- Leads spray water from a washer's drain pan down into the filter drawer of the tank below.
- Datum: the underside of the pan's valley, measured down. The valley is a flat strip 140 mm wide, and the pan's ends rise 41 mm above it. The pan's opening is cut to suit this part's bore.
- Three of these parts share one pan, 300 mm apart in the middle of the valley.
- Largest flow into a pan: 38.4 m³/h, or 12.8 m³/h for each part. The water must not rise over the pan's ends.
- The drawer is 400 mm wide, with its rim 89 mm down. Tank lips lie over both its edges, with their top 86.5 mm down and a gap of 348 mm between them. The drawer slides out sideways every day.
- Alkaline water at 65 °C, or rinse water up to 80 °C, with food scraps.
- 360 a year.

The bore follows from the flow, because the pan is only 41 mm deep. Taken as a round weir, 12.8 m³/h (0.00356 m³/s) over a 98 mm bore needs a head h with 1.7 × π × 0.098 × h^1.5 = 0.00356. That gives 36 mm, which stays below the pan's ends. It is an estimate, to be tested with all nozzles running.

I take stainless 304 tube of 102 mm outside and 98 mm inside. It leaves 19 mm of flat valley on each side for the weld, and its smooth bore has nothing for scraps to catch on.

The length is 79 mm. The lower end then hangs 7.5 mm above the tank lips and 10 mm above the drawer's rim, so the drawer slides out freely underneath. The water is released just over the drawer, well between the lips, and splashes little.

Two square saw cuts make the piece, and one TIG weld round the top fixes it.

The part in CadQuery (millimetres):

```python
"""Pan spout, standing on its lower end at z = 0; its top end, at z = 79, meets the underside of the pan's valley.
PAN_VALLEY_Z and SPOUT_Z are the heights of its two ends above the floor."""

import cadquery as cq

PAN_VALLEY_Z = 714
SPOUT_D = 102
SPOUT_BORE = 98
SPOUT_Z = 635

length = PAN_VALLEY_Z - SPOUT_Z

result = (
    cq.Workplane("XY")
    .circle(SPOUT_D / 2)
    .circle(SPOUT_BORE / 2)
    .extrude(length)
)
```
